Between a live aluminium heat sink and the five power devices screwed to it, something must carry heat across uneven faces and add insulation.

- Sink face: flat, 76 mm long, 31 mm high, standing on a circuit board.
- Devices, measured from one end and from the board: a bridge, 22 wide, at 12, covering heights 2 to 20.5, 7 W; four TO-220s, 10.2 wide, at 30.5, 43.5, 56.5 and 69.5, heights 3.6 to 19.5, 3 W each.
- M3 screws pass through at height 16.2, one per device.
- Temperature drop: at most 6 K at any device.
- Sink up to 100 °C and at about 400 V; must not feed a flame or tear under the screws.
- One per module, 100,000 modules a year.

One strip under all five devices is quicker to place than five pieces, and it leaves no bare sink between the devices. It is 76 mm long and runs from 1.5 to 22 mm above the board, so it overlaps every package at top and bottom.

The material is ceramic-filled silicone on glass cloth, rated V0, with at least 2 W/(m K). The silicone fills uneven faces, and the cloth resists tearing and creep at the screws. At 0.5 mm thick, the bridge loses 7 x 0.0005 / (2 x 0.000407) = 4.3 K and a TO-220 about 4.6 K, both within the limit.

A steel-rule die cuts the outline and the five 3.2 mm screw holes in one stroke.

CAD program (CadQuery, mm):

```python
"""Mains thermal pad."""

import cadquery as cq

M3_HOLE = 3.2
SINK_LENGTH = 76
DEVICES = {"D1": 12, "Q2": 30.5, "Q3": 43.5, "D2": 56.5, "Q1": 69.5}
DEVICE_Z = 16.2
PAD_T = 0.5
PAD_Z = (1.5, 22)

result = (
    cq.Workplane("XY", origin=(0, 0, PAD_Z[0]))
    .box(PAD_T, SINK_LENGTH, PAD_Z[1] - PAD_Z[0], centered=False)
    .faces(">X")
    .workplane(origin=(0, 0, 0))
    .pushPoints([(along, DEVICE_Z) for along in DEVICES.values()])
    .hole(M3_HOLE)
)
```
